A delivery robot's sliding door hangs on one arm at each side. The arm joins the door to a rail carriage and a drive belt. Datum: the centre of the carriage's outer face.

- Carriage: four M3 threads, 3.5 mm deep, 20 mm apart fore and aft and 15 mm in height.
- Door: two bosses whose ends lie 56 mm ahead, 9 mm toward the robot's middle, 12 mm above and below.
- Belt clamp: flush with the carriage's face, with screws 38 and 49 mm behind. The belt runs 58.5 mm behind and pulls up or down with 57 N.
- The arm passes a slot from 3 mm inward to 5 mm outward.
- Two inductive switches, one for each end of travel, 21 mm behind and 2.5 mm inward, with 4 mm range, must each see the arm only in the last few millimetres. At the bottom of travel the lower one's spot lies 14.5 mm below centre, and at the top the upper one's lies 14.5 mm above.
- A tug on the door pulls forward with 25 N.

One part for both sides, 6,000 a year.

The switches need steel in front of them and the slot leaves 8 mm, so the arm is a flat blade of 2 mm DC01, cut by laser, with one bend, and zinc plated. It stands in the slot with 3 mm free on each side. Through 2 mm, an M3 × 5 screw reaches 3 mm into the carriage's 3.5 mm threads.

The blade is 36 mm high over the carriage. Its edges lie 18 mm above and below centre, so each switch's spot is covered only in the last 3.5 mm, at either end of travel.

Behind the carriage it narrows to a 14 mm tail for the belt clamp. The belt's 57 N bends the tail's root with about 22 MPa (57 × 25.5 ÷ 65 mm³).

In front, a foot turns 15.5 mm inward across the two bosses. The 25 N tug bends it with only about 10 MPa.

The outline is the same above and below centre, so the arm turns over for the other side.

CAD program (OpenSCAD, mm):

```openscad
// Lower door arm, as it stands on the robot's left: x points outward, y to the rear and z up.
// The centre of the carriage's outer face lies at (190, -140, 0).

$fn = 96;
eps = 0.1;

clear_3 = 3.4;
thin = 2;
plate_x = 175;
rail_x = plate_x + thin;
rail_y = -140;
rail_h = 13;
carriage_holes = [20, 15];
blade_x = rail_x + rail_h;
grip_screw_y = [-102, -91];

grip = 264;
carriage = 264;
foot = -196;
boss_x = 181;
boss_heights = [252, 276];

half = 18;
grip_y = (grip_screw_y[0] + grip_screw_y[1]) / 2;
tail = grip_y + 10.5;
knee = grip_y - 10.5;
heel = blade_x + thin;
low = -7;
high = 7;
leg = 15.5;
lip = heel - leg;

function arc(centre, r, from, to) =
    let (steps = $fn / 4)
    [for (i = [0 : steps])
        let (a = from + (to - from) * i / steps)
        centre + r * [cos(a), sin(a)]];

// The bent sheet in x and y: a square bend of inner radius thin, between the blade and its leg.
module section() {
    bend = [heel - 2 * thin, foot + 2 * thin];
    polygon(concat(
        [[blade_x, tail + eps]],
        arc(bend, thin, 0, -90),
        [[lip - eps, foot + thin], [lip - eps, foot]],
        arc(bend, 2 * thin, -90, 0),
        [[heel, tail + eps]]
    ));
}

// The blade's outline in y and z.
module blade_outline() {
    polygon(concat(
        [[foot - eps, -half]],
        arc([knee - 2, -half + 2], 2, -90, 0),
        arc([knee + 4, low - 4], 4, 180, 90),
        arc([tail - 4, low + 4], 4, -90, 0),
        arc([tail - 4, high - 4], 4, 0, 90),
        arc([knee + 4, high + 4], 4, 270, 180),
        arc([knee - 2, half - 2], 2, 0, 90),
        [[foot - eps, half]]
    ));
}

// The leg's outline in x and z: a plain strip with round corners.
module leg_outline() {
    polygon(concat(
        [[heel + eps, -half], [heel + eps, half]],
        arc([lip + thin, half - thin], thin, 90, 180),
        arc([lip + thin, -half + thin], thin, 180, 270)
    ));
}

module sheet() {
    intersection() {
        translate([0, 0, -half - eps])
            linear_extrude(2 * (half + eps))
                section();
        translate([lip - 2 * eps, 0, 0])
            rotate([90, 0, 90])
                linear_extrude(leg + 4 * eps)
                    blade_outline();
        translate([0, tail + 2 * eps, 0])
            rotate([90, 0, 0])
                linear_extrude(tail - foot + 4 * eps)
                    leg_outline();
    }
}

// On the blade's outer face: four into the carriage, and two into the belt clamp.
module arm_screws() {
    for (y = [-1, 1] * carriage_holes[0] / 2, z = [-1, 1] * carriage_holes[1] / 2)
        translate([heel, rail_y + y, z])
            rotate([0, 90, 0])
                cylinder(d = clear_3, h = 16, center = true);
    for (y = grip_screw_y)
        translate([heel, y, grip - carriage])
            rotate([0, 90, 0])
                cylinder(d = clear_3, h = 16, center = true);
}

module door_bosses() {
    for (z = boss_heights)
        translate([boss_x, foot, z - carriage])
            rotate([90, 0, 0])
                cylinder(d = clear_3, h = 16, center = true);
}

difference() {
    sheet();
    arm_screws();
    door_bosses();
}
```
